Rolling a drone's camera 25° to either side takes a toothed arc on the camera's yoke, driven by a 36-tooth aluminium pinion of module 0.8 whose centre is 99.2 mm from the roll axis. Taking that axis as datum, the part lies against a yoke plate with M3 clearance holes at 80.7 mm radius, 18° either side of the middle, and the flanges of the yoke's rollers pass inside 76.7 mm and outside 89.3 mm radius. Behind the part's middle, a spacer 6 mm across stands on the same plate at 74.5 mm radius. The pinion overlaps it over 5.2 mm of width and pushes with up to 28 N, without lubrication in dusty, dry air; 300 are made a year.

The centre distance sets the wheel: 2 × 99.2 / 0.8 − 36 = 212 teeth. Only part of it is used, so the sector has 37 teeth, or 31.4° to either side. At 25° of roll, more than three teeth remain beyond the middle of the mesh.

Acetal runs dry against aluminium and is light. With a form factor of 0.47 the tooth stress is 28 / (0.8 × 5.2 × 0.47) = 14 MPa, low for this plastic. A mould is not worth it for 300 a year, so the blank is routed from sheet and hobbed as if it were the whole wheel.

The back is at 77.7 mm radius, 1 mm clear of the inner rollers' flanges, and the tips at 85.6 mm stay well inside the outer ones. The spacer reaches 74.5 + 3 = 77.5 mm, which leaves it only 0.2 mm, but it turns with the yoke, so a touch there does no harm. Two M3 threads, cut through the full 6 mm, hold it from the plate's side, so no nuts stand in the rollers' way.

The model, in build123d:

```python
"""Gear sector."""

import math
from build123d import *

MODULE, BACKLASH, GEAR_W = 0.8, 0.06, 6
SECTOR_TEETH = 212
SECTOR_SPAN = 37
SECTOR_IN = 77.7
SECTOR_BOLT = 18
SECTOR_BOLT_R = 80.7


def polar(r, degrees, about=(0, 0)):
    return about[0] + r * math.cos(math.radians(degrees)), about[1] + r * math.sin(math.radians(degrees))


def turned(point, degrees):
    return polar(point[1], degrees + 90, polar(point[0], degrees))


def tooth_edges(teeth, numbers):
    """Involute flanks, tips and roots of the teeth with these numbers; tooth 0 points along +x."""
    pitch = MODULE * teeth / 2
    base, tip, root = pitch * math.cos(math.radians(20)), pitch + MODULE, pitch - 1.25 * MODULE
    involute = lambda r: math.sqrt(r * r - base * base) / base - math.acos(base / r)
    half = lambda r: math.degrees((math.pi * MODULE / 2 - BACKLASH) / (2 * pitch) + involute(pitch) - involute(max(r, base)))
    low, step, edges = max(base, root), 360 / teeth, []
    for k in numbers:
        at = lambda r, side: polar(r, k * step + side * half(r))
        for side in (-1, 1):
            edges.append(Edge.make_three_point_arc(*(at(r, side) for r in (low, (low + tip) / 2, tip))))
            if low > root:
                edges.append(Edge.make_line(at(root, side), at(low, side)))
        edges.append(Edge.make_three_point_arc(at(tip, -1), at(tip, 0), at(tip, 1)))
        edges.append(Edge.make_three_point_arc(polar(root, (k - 0.5) * step), polar(root, (k - 0.49) * step), at(root, -1)))
        edges.append(Edge.make_three_point_arc(at(root, 1), polar(root, (k + 0.49) * step), polar(root, (k + 0.5) * step)))
    return edges


SECTOR_HOLES = [polar(SECTOR_BOLT_R, 90 + s * SECTOR_BOLT) for s in (-1, 1)]
SECTOR_HALF = SECTOR_SPAN * 180 / SECTOR_TEETH

root = MODULE * (SECTOR_TEETH / 2 - 1.25)
ends = [Edge.make_line(polar(root, s * SECTOR_HALF), polar(SECTOR_IN, s * SECTOR_HALF)) for s in (-1, 1)]
back = Edge.make_three_point_arc(*(polar(SECTOR_IN, s * SECTOR_HALF) for s in (-1, 0, 1)))
face = Face(Wire.combine(tooth_edges(SECTOR_TEETH, range(-(SECTOR_SPAN // 2), SECTOR_SPAN // 2 + 1)) + ends + [back])[0])
with BuildPart() as sector:
    extrude(face, GEAR_W, dir=(0, 0, 1))
    with Locations(*[turned(p, -90) for p in SECTOR_HOLES]):
        Hole(1.5)

result = sector.part
```
